A mass analyser with a CF40 flange and a 32 mm probe must be mounted on a CF63 port of a vacuum vessel baked at 200 °C, with its 2 kg head centred 135 mm beyond its own flange face. Measured outward from the port's seal face, the part also holds a water-cooled shield round the probe: a jacket tube, 50 mm outside and 47 inside, that ends at 4 mm, and within it the shield's root, 46.9 mm across with a 36 mm bore, that ends at 10 mm and has two opposite water grooves 10 mm wide. It must lead 1 l/min between those grooves and two 6 mm tubes on the air side, 51 mm either side of the axis, with no openable seal between water and vacuum; 16 are made a year.

Water has to cross a vacuum flange here, so I keep it in solid metal. The adapter is one turned piece of 316LN: a CF63 flange, a 44 mm neck and a tapped CF40 flange, 41 mm from face to face. The steel is hard enough for two lasting knife edges.

From each water tube's seat a 3 mm hole slants down at 14° to the shield's groove. It passes under the knife edge with more than 7 mm of metal between. At 1 l/min the water runs at 16,700 mm³/s / 7.07 mm² = 2.4 m/s. Stepped sockets of 50.1 and 47 mm take jacket and shield, whose welds close the water in.

The 36 mm bore leaves 2 mm round the probe. The neck barely notices the head: 19.6 N × 158 mm / 4,600 mm³ = 0.7 MPa. The CF40 rim is small enough for the CF63 bolts to go in straight past it, and its tapped holes need no nuts in the 10.8 mm gap between the flanges.

The part in build123d (millimetres):

```python
"""Analyser adapter. The water passes from its stubs under the knife edge to the shield's grooves."""

import math
from collections import namedtuple
from functools import cache
from build123d import *

Flange = namedtuple("Flange", "od thick bolts bolt hole circle recess knife gasket_bore tube wall")
CF40 = Flange(70, 12.7, 6, 6, 6.7, 58.7, 48.3, 41.9, 37, 40, 2)
CF63 = Flange(114, 17.5, 8, 8, 8.4, 92.2, 82.5, 77.2, 63.7, 70, 2)
KNIFE_TIP, KNIFE_FLOOR, KNIFE_BACK, KNIFE_ANGLE, KNIFE_ROOT = 0.65, 1.2, 0.3, 20, 0.5
LEAK_W, LEAK_DEEP = 2.5, 0.5  # two grooves let the test gas reach the gasket
WELD_FIT = 0.1
QMS_ADAPTER = 41
QMS_NECK_D = 44
PROBE_JACKET_D = 50
PROBE_JACKET_BORE = 47
PROBE_JACKET_ENDS = (-124, 4)
PROBE_SHIELD_ENDS = (-162, 10)
PROBE_FEED_D = 3
PROBE_FEED_Z = 6.5
PROBE_FEED_RISE = 14
WATER_STUB_R = 51
WATER_STUB_SOCKET = 2
WATER_STUB_WELL = 6
WATER_BORE = 4
LOOP_D = 6
ADD = Mode.ADD
CUT = Mode.SUBTRACT
HERE, FLIP = Location(), Rot(180, 0, 0)


def cos(angle):
    return math.cos(math.radians(angle))


def tan(angle):
    return math.tan(math.radians(angle))


def spots(at):
    """One place or a list of them, as locations."""
    return [p if isinstance(p, Location) else Pos(*p) for p in (at if isinstance(at, list) else [at])]


def circle_of(d, count):
    """A bolt circle whose holes straddle the x axis."""
    return [Rot(0, 0, (k + 0.5) * 360 / count) * Pos(d / 2, 0) for k in range(count)]


def rod(d, z0, z1, at=HERE, mode=ADD):
    with Locations(*[p * Pos(0, 0, (z0 + z1) / 2) for p in spots(at)]):
        Cylinder(d / 2, abs(z1 - z0), mode=mode)


def bore(d, z0, z1, at=HERE):
    rod(d, z0, z1, at, CUT)


def block(x0, x1, y0, y1, z0, z1, at=HERE, mode=ADD):
    with Locations(*[p * Pos((x0 + x1) / 2, (y0 + y1) / 2, (z0 + z1) / 2) for p in spots(at)]):
        Box(abs(x1 - x0), abs(y1 - y0), abs(z1 - z0), mode=mode)


def round_blank(d, thick, edge):
    with BuildPart() as blank:
        rod(d, 0, thick)
        if edge:
            chamfer(blank.edges().filter_by(GeomType.CIRCLE), edge)
    return blank.part


@cache
def knife_room(cf):
    tip, wall = cf.knife / 2, cf.recess / 2
    with BuildPart() as room:
        with BuildSketch(Plane.XZ) as section:
            Polygon((0, 0), (wall, 0), (wall, KNIFE_TIP + (wall - tip) * tan(KNIFE_ANGLE)), (tip, KNIFE_TIP), (tip - KNIFE_BACK, KNIFE_FLOOR), (0, KNIFE_FLOOR), align=None)
            fillet(section.vertices().sort_by(Axis.Y)[-1], KNIFE_ROOT)
        revolve(axis=Axis.Z)
    return room.part


def knife_edge(cf, at=HERE):
    """The gasket recess, sunk toward +z of each place."""
    add([p * knife_room(cf) for p in spots(at)], mode=CUT)


def seal_face(cf, at=HERE):
    block(-cf.od, cf.od, -LEAK_W / 2, LEAK_W / 2, 0, LEAK_DEEP, at, CUT)
    knife_edge(cf, at)


def cf_disc(cf, at=HERE, tapped=False, edge=0):
    """A flange with its seal face on z = 0 and its body above."""
    add(at * round_blank(cf.od, cf.thick, edge))
    seal_face(cf, at)
    bore(cf.bolt if tapped else cf.hole, 0, cf.thick, [at * p for p in circle_of(cf.circle, cf.bolts)])


def clear(cf):
    return cf.tube - 2 * cf.wall


def water_stubs():
    return [Pos(0, s * WATER_STUB_R, CF63.thick) for s in (-1, 1)]


def probe_feeds():
    """Where the slanted holes leave the shield's socket, z along them."""
    return [Rot(0, 0, az) * Pos(0, PROBE_JACKET_BORE / 2, PROBE_FEED_Z) * Rot(PROBE_FEED_RISE - 90, 0, 0) for az in (0, 180)]


def probe_feed_length():
    return (WATER_STUB_R - PROBE_JACKET_BORE / 2) / cos(PROBE_FEED_RISE)


with BuildPart() as adapter:
    cf_disc(CF63)
    rod(QMS_NECK_D, CF63.thick, QMS_ADAPTER - CF40.thick)
    cf_disc(CF40, Pos(0, 0, QMS_ADAPTER) * FLIP, tapped=True)
    bore(clear(CF40), 0, QMS_ADAPTER)
    bore(PROBE_JACKET_D + WELD_FIT, 0, PROBE_JACKET_ENDS[1])
    bore(PROBE_JACKET_BORE, 0, PROBE_SHIELD_ENDS[1])
    bore(LOOP_D + WELD_FIT, -WATER_STUB_SOCKET, 0, water_stubs())
    bore(WATER_BORE, -WATER_STUB_WELL, 0, water_stubs())
    bore(PROBE_FEED_D, -1, probe_feed_length(), probe_feeds())

result = adapter.part
```
